The throwing end of a ball launcher rolls about its own barrel. This fixed sleeve carries that barrel and receives the 40 mm balls from a flexible guide.

All on one axis; distances in mm behind the rear face of a 2 mm steel web:
- The web has a 54.2 hole and four 3.4 holes on a 61 circle, at 45° to the vertical. The sleeve is fixed from the web's front.
- Two plastic bushes, 50 outside and 6 long, are pressed in: one from -2.9 to 3.1, one from 13.4 to 19.4.
- The rolling barrel is 47 across, with a 49.6 collar from 19.5 to 21.5.
- The guide is a coil of 2.5 wire, 50 outside, that springs into the last 12 of the sleeve and must not pull out.
- Load on the front bush: 140 N.

We build 2,000 a year.

Everything here is concentric, so the sleeve is turned from aluminium bar and the bores line up with the pilot.

It is 36.3 mm long and 55 mm across. A 54 mm pilot enters the web's hole and centres it, and a 67 x 5 mm flange behind takes four M3 screws from the front.

Inside, both bushes sit in 50 mm bores. A 48 mm land between them is the stop for pressing each one in from its own end, and it clears the 47 mm barrel. The rear bore runs on at 50 mm past the barrel's collar to the open end, where the coil springs out against it. The wall there is 2.5 mm, enough for an M3 thread, and a screw with a dog point reaches in between two turns and holds the coil.

Both ends of the bore are bevelled, to lead in the bushes and the coil.

CAD program (FreeCAD, mm):

```python
"""Rear barrel: the fixed sleeve. z runs forwards along its axis, with the web's rear face at z = 65.5; x points down."""

import math
import FreeCAD as App
import Part
from FreeCAD import Vector

PITCH_POSE = 2.5
TURRET_Z = 878
PIVOT_X, PIVOT_Z = 52, 1000
COIL_R = 82
COIL_BEND_R = 70
COIL_WIRE = 2.5
COIL_TURNS = 33.25
COIL_SEAT, COIL_SEAT_L = 23.5, 12
BRACKET_T = 2
WEB_X = 65.5
WEB_FRONT = WEB_X + BRACKET_T
BARREL_D = 47
BARREL_X0 = 44
REAR_BARREL_D, REAR_BARREL_X0, REAR_FLANGE_D, REAR_FLANGE_T, REAR_PCD, REAR_PILOT = 55, 31, 67, 5, 61, 54
ROLL_BUSH_D, ROLL_BUSH_L = 50, 6


def turned(profile):
    """A solid of revolution about z through (diameter, z)."""
    points = [Vector(d / 2, 0, z) for d, z in profile]
    face = Part.Face(Part.makePolygon(points + points[:1]))
    return face.revolve(Vector(0, 0, 0), Vector(0, 0, 1), 360)


def polar(r, angle):
    return r * math.cos(math.radians(angle)), r * math.sin(math.radians(angle))


COIL_TURN, COIL_END_X = 90 - PITCH_POSE, REAR_BARREL_X0 + COIL_SEAT_L - COIL_WIRE / 2
COIL_START = PIVOT_Z - PIVOT_X * math.tan(math.radians(PITCH_POSE)) - COIL_R * math.tan(math.radians(COIL_TURN / 2)) - TURRET_Z
COIL_RUNS = (COIL_START - COIL_SEAT - COIL_WIRE / 2, 2 * (COIL_R - COIL_BEND_R) * math.sin(math.radians(COIL_TURN / 2)),
             COIL_END_X + (PIVOT_X - COIL_R * (1 - math.cos(math.radians(COIL_TURN)))) / math.cos(math.radians(PITCH_POSE)))  # the straights before, between and after its two bends
COIL_PITCH = (sum(COIL_RUNS) + COIL_BEND_R * math.radians(COIL_TURN)) / COIL_TURNS
COIL_SCREW_X = round(COIL_END_X - 1.5 * COIL_PITCH, 1)
BARREL_COLLAR_X1 = BARREL_X0 + 2
ROLL_BUSH_X = (BARREL_COLLAR_X1 + 0.1, WEB_FRONT + 0.9 - ROLL_BUSH_L)
REAR_BARREL = [(REAR_BARREL_D - 1, REAR_BARREL_X0), (REAR_BARREL_D, REAR_BARREL_X0 + 0.5), (REAR_BARREL_D, WEB_X - REAR_FLANGE_T), (REAR_FLANGE_D, WEB_X - REAR_FLANGE_T),
               (REAR_FLANGE_D, WEB_X), (REAR_PILOT, WEB_X), (REAR_PILOT, WEB_FRONT - 0.5), (REAR_PILOT - 0.6, WEB_FRONT - 0.2)]
REAR_BORE = [(ROLL_BUSH_D + 0.8, WEB_FRONT - 0.2), (ROLL_BUSH_D, WEB_FRONT - 0.6), (ROLL_BUSH_D, ROLL_BUSH_X[1]), (BARREL_D + 1, ROLL_BUSH_X[1]),
             (BARREL_D + 1, ROLL_BUSH_X[0] + ROLL_BUSH_L), (ROLL_BUSH_D, ROLL_BUSH_X[0] + ROLL_BUSH_L), (ROLL_BUSH_D, REAR_BARREL_X0 + 0.5), (ROLL_BUSH_D + 1, REAR_BARREL_X0)]

barrel = turned(REAR_BARREL + REAR_BORE)
for angle in (45, 135, 225, 315):
    barrel = barrel.cut(Part.makeCylinder(1.5, WEB_FRONT - REAR_BARREL_X0, Vector(*polar(REAR_PCD / 2, angle), REAR_BARREL_X0)))
barrel = barrel.cut(Part.makeCylinder(3 / 2, REAR_BARREL_D, Vector(0, 0, COIL_SCREW_X), Vector(-1, 0, 0)))

result = barrel
Part.show(result)
```
